A robot arm stands on four steel plates, each 650 x 195 x 25. This part lies under them and ties them to a concrete floor. Positions are from its centre.

- Floor: four M24 anchors at (±490, ±560). Nothing may stand out below.
- Plates above: sixteen M20 bolts come down at (±98, ±497), (±292, ±425), (±497, ±98) and (±425, ±292). Each reaches 19 below the plates.
- Space: 1,300 x 1,400.
- Worst load, once, when the arm overruns into its stops: 40 kN·m tilting and 36 kN·m twisting.
- Wet clay on the floor.
- Quantity: 1,500 a year.

The M20 bolts reach 19 mm down and must not touch the floor, so a 20 mm plate with threads right through takes them with no nuts below. The worst bolt pulls 40,000,000 x 516 / 2,090,000 = 9.9 kN, which is little for 19 mm of M20 thread in S235.

Tilting toward a corner pulls the opposite corner's anchor with up to 40,000 / (2 x 0.744) = 26,900 N. Twisting adds 36,000 / (4 x 0.744) = 12,100 N of shear.

The plate measures 1,100 x 1,240 and leaves 60 mm from each anchor's centre to the edges. The anchor holes are 26 wide, which gives an M24 anchor 1 mm all round. Outline and anchor holes are laser-cut, the sixteen threads are drilled and tapped, and paint keeps the wet off. The corners have a 10 mm radius.

The part in build123d (millimetres):

```python
"""Floor plate."""

import math
from collections import namedtuple
from build123d import *

LEAD_IN = 0.5
PITCH = {3: 0.5, 4: 0.7, 5: 0.8, 6: 1, 8: 1.25, 10: 1.5, 12: 1.75, 16: 2, 20: 2.5, 24: 3}
CLEAR = {3: 3.4, 4: 4.5, 5: 5.5, 6: 6.6, 8: 9, 10: 11, 12: 13.5, 16: 17.5, 20: 22, 24: 26}
TAP_DRILL = {3: 2.5, 4: 3.3, 5: 4.2, 6: 5, 8: 6.8, 10: 8.5, 12: 10.2, 16: 14, 20: 17.5, 24: 21}
DRILL_POINT = 140
FLOOR_PLATE, ANCHORS = (1100, 1240, 20), (490, 560)
BASE_PLATE_BOLTS = [(-292, -425), (-98, -497), (98, -497), (292, -425)]
X = Vector(1, 0, 0)
Z = Vector(0, 0, 1)


def on(at, way, x=None):
    """A place whose z points the given way."""
    return Plane(at, x_dir=x or (Z if abs(Vector(way).X) > 0.9 else X - Vector(way) * Vector(way).X), z_dir=way).location


def spots(place, pattern, z=0):
    return [(place * Pos(u, v, z)).position for u, v in pattern]


Seat = namedtuple("Seat", "points way d height cored mouth", defaults=[0, 0])  # a round face or bore, from its floor outward; a fit has a lead-in at its mouth
Drilling = namedtuple("Drilling", "points way d depth thread pitch reamed point", defaults=[0, 0, False, DRILL_POINT])  # from its mouth inward
Slot = namedtuple("Slot", "points way d height")  # round-ended between two points of its floor
Flat = namedtuple("Flat", "points way length width height")  # a faced pad about a point


def tapped(points, way, d, thread, pitch=0):
    """Tapped holes, drilled three pitches deeper than the thread."""
    return Drilling(points, way, d, thread + 3 * (pitch or PITCH[d]), thread, pitch or PITCH[d])


def core_drill(hole):
    return hole.d if not hole.thread else TAP_DRILL[hole.d] if hole.pitch == PITCH.get(hole.d) else hole.d - hole.pitch


def turned(profile, place=Location(), radius=0, corners=()):
    """A solid of revolution about z from (r, z) corners; the listed corners are rounded."""
    with BuildPart() as solid:
        with BuildSketch(Plane.XZ) as half:
            Polygon(*profile, align=None)
            if radius:
                fillet([v for v in half.vertices() if any(math.dist((v.X, v.Y), profile[k]) < 1e-4 for k in corners)], radius)
        revolve(axis=Axis.Z)
    return solid.solid().moved(place)


def rod(d, start, end, place=Location()):
    return Solid.make_cylinder(d / 2, abs(end - start), Plane.XY.offset(min(start, end))).moved(place)


def block(x, y, z):
    """A box between two values on each axis."""
    return Solid.make_box(*(abs(b - a) for a, b in (x, y, z)), Plane((min(x), min(y), min(z))))


def outline(corners, radius=0):
    """A face from corners (u, v) or (u, v, own radius)."""
    clockwise = sum(a[0] * b[1] - a[1] * b[0] for a, b in zip(corners, [*corners[1:], corners[0]])) < 0
    with BuildSketch() as sketch:
        Polygon(*[c[:2] for c in corners[::-1 if clockwise else 1]], align=None)
        for corner in corners:
            if r := corner[2] if len(corner) > 2 else radius:
                fillet(sketch.vertices().sort_by_distance((*corner[:2], 0))[0], r)
    return sketch.face()


def oblong(u, v, radius):
    return outline([(u[0], v[0]), (u[1], v[0]), (u[1], v[1]), (u[0], v[1])], radius)


def cutters(cuts):
    """The solids that seats, holes, slots and flats take away."""
    solids = []
    for cut in cuts:
        points = cut.points
        if isinstance(cut, Slot):
            a, b = map(Vector, points)
            with BuildSketch(Plane((a + b) / 2, x_dir=b - a, z_dir=cut.way)) as slot:
                SlotCenterToCenter((b - a).length, cut.d)
            solids.append(Solid.extrude(slot.sketch.face(), cut.way * cut.height))
            continue
        if isinstance(cut, Seat):
            r = cut.d / 2
            cutter = turned([(0, 0), (r, 0), (r, cut.mouth - LEAD_IN), (r + LEAD_IN, cut.mouth), (0, cut.mouth)]) if cut.mouth else rod(cut.d, 0, cut.height)
        elif isinstance(cut, Flat):
            cutter = block((-cut.length / 2, cut.length / 2), (-cut.width / 2, cut.width / 2), (0, cut.height))
        else:
            r = core_drill(cut) / 2
            wall = [(r, -cut.thread), (cut.d / 2, -cut.thread)] if cut.thread else []
            cutter = turned([(0, 0), (0, -cut.depth - r / math.tan(math.radians(cut.point / 2))), (r, -cut.depth), *wall, (cut.d / 2, 0)])
        solids += [cutter.moved(on(point, cut.way)) for point in points]
    return solids


def plate(face, thickness, holes=()):
    """A flat piece on z = 0 with its cut holes (diameter, spots)."""
    with BuildPart() as piece:
        with BuildSketch():
            add(face)
            for d, pattern in holes:
                with Locations(*pattern):
                    Circle(d / 2, mode=Mode.SUBTRACT)
        extrude(amount=thickness)
    return piece.part


def panel(width, height, radius):
    return oblong((-width / 2, width / 2), (-height / 2, height / 2), radius)


def grid(u, v):
    return list(dict.fromkeys((a * u, b * v) for a in (-1, 1) for b in (-1, 1)))


BASE_PLATES = [Pos(0, 0, FLOOR_PLATE[2]) * Rot(0, 0, 90 * k) for k in range(4)]
FLOOR_PLATE_CUTS = [tapped([p for place in BASE_PLATES for p in spots(place, BASE_PLATE_BOLTS)], Z, 20, 25)]


def floor_plate_blank():
    return plate(panel(*FLOOR_PLATE[:2], 10), FLOOR_PLATE[2], [(CLEAR[24], grid(*ANCHORS))])


blank = floor_plate_blank()
cuts = FLOOR_PLATE_CUTS

with BuildPart() as piece:
    add(blank)
    add(cutters(cuts), mode=Mode.SUBTRACT)

result = piece.part
```
